All signal sockets of a machine controller sit on one plate, so they can be wired at the bench before it is fitted from outside. The cabinet's wall has a window 54 mm wide and 306 mm high. M4 threads lie 22 mm to each side of its centre and 163 mm above and below, and the wall is flat for 41 mm to each side. The plate takes six BNC jacks (9.7 mm hole, 8.9 mm over the flat), a D-sub 37 and a D-sub 25 with screws 63.5 and 47.04 mm apart, and an IEEE 488 socket with screws 46.8 mm apart. Their shells measure 54.8 x 7.9, 38.4 x 7.9 and 36.5 x 12 mm, flanges 69.3, 53 and 55 mm long. Hands push and pull plugs daily in a clean room. Volume is 150 a year.

Everything must pass a 54 mm window, so the long sockets stand upright. I use 2 mm aluminium 5052-H32, laser cut, deburred for the hands and folded along both long edges. Left bare, it joins the metal shells of all the sockets electrically, which paint would prevent.

The plate is 74 x 340 mm. It overlaps the window by 10 mm at the sides, 6 mm of that flat on the wall, and by 17 mm at the ends, where its four 4.5 mm screw holes are. With no screws along the 326 mm between them, a flat plate is too limp for daily unplugging: a pull of 100 N on the D-sub 37 bows it about 4 mm off the wall, even with its ends held stiffly. So both long edges fold outward and reach 10 mm from the wall, which makes the plate about 17 times as stiff. The same pull then moves the socket about 0.3 mm, or just over 1 mm if the plate's ends turn freely. The folds stand 22 mm from the sockets' centres, clear of plugs and fingers, and their free corners are rounded to 3 mm.

The D-sub 25 and the IEEE 488 socket share the top, 26 mm apart. The D-sub 37 comes below the IEEE 488 socket, with 11 mm between their flanges. Their cut-outs are 2.4 mm larger than the sockets' shells, because the plugs' shells enter them too. The BNC holes follow in one column at 25 mm pitch, which leaves finger room round a bayonet ring. Each hole's flat keeps its jack from turning when the plug is twisted.

The model, in build123d:

```python
"""Connector plate."""

from math import radians, tan
from build123d import *

T, R = 2, 2  # thickness and inner bend radius
CLEAR_M3 = 3.2
CLEAR_M4 = 4.5
PLATE = (74, 340)
FOLD, FOLD_CORNER = 10, 3  # the long edges' height from the wall, and the radius of their free corners
PLATE_SCREWS = (44, 326)
DSUB_37 = ((69.3, 12.5), 63.5, (54.8, 7.9))
DSUB_25 = ((53, 12.5), 47.04, (38.4, 7.9))
IEEE_488 = ((55, 15), 46.8, (36.5, 12))
SOCKET_AT = {DSUB_37: (13, 40), DSUB_25: (-13, 113), IEEE_488: (13, 113)}  # the IEEE 488 cable leaves upward
SHELL_ROOM = 2.4  # the plug's shell enters the cut-out too
BNC_HOLE, BNC_FLAT = 9.7, 8.9  # D-hole of a 3/8-32 BNC bulkhead jack
BNC_AT = [(13, -10 - 25 * k) for k in range(6)]


def single_d(diameter, flat):
    with BuildSketch(mode=Mode.PRIVATE) as sketch:
        Circle(diameter / 2)
        with Locations((0, flat - diameter)):
            Rectangle(diameter + 1, diameter, mode=Mode.INTERSECT)
    return sketch.sketch


def d_shell(length, width, slope=80, radius=2.5):
    """Its length is measured over the rounded corners."""
    with BuildSketch(mode=Mode.PRIVATE) as sketch:
        Trapezoid(length + 2 * radius * (1 / tan(radians(slope / 2)) - 1), width, slope)
        fillet(sketch.vertices(), radius)
    return sketch.sketch


with BuildPart() as part:
    with BuildSketch(Plane.XZ.offset(-PLATE[1] / 2)):  # a shallow U: the folds stiffen the plate between its end screws
        with Locations((0, FOLD)):
            RectangleRounded(PLATE[0], 2 * FOLD, R + T)
            RectangleRounded(PLATE[0] - 2 * T, 2 * (FOLD - T), R, mode=Mode.SUBTRACT)
            Rectangle(PLATE[0], FOLD, align=(Align.CENTER, Align.MIN), mode=Mode.SUBTRACT)
    extrude(amount=PLATE[1])
    fillet(part.edges().filter_by(Axis.X).group_by(Axis.Z)[-1], FOLD_CORNER)
    with BuildSketch():  # screw holes and cut-outs
        with GridLocations(*PLATE_SCREWS, 2, 2):
            Circle(CLEAR_M4 / 2)
        with Locations(*BNC_AT):
            add(single_d(BNC_HOLE, BNC_FLAT))
        for (_, screws, shell), at in SOCKET_AT.items():
            with Locations(Pos(*at) * Rot(0, 0, 90)):
                add(d_shell(shell[0] + SHELL_ROOM, shell[1] + SHELL_ROOM))
                with GridLocations(screws, 0, 2, 1):
                    Circle(CLEAR_M3 / 2)
    extrude(amount=T, mode=Mode.SUBTRACT)

result = part.part
```
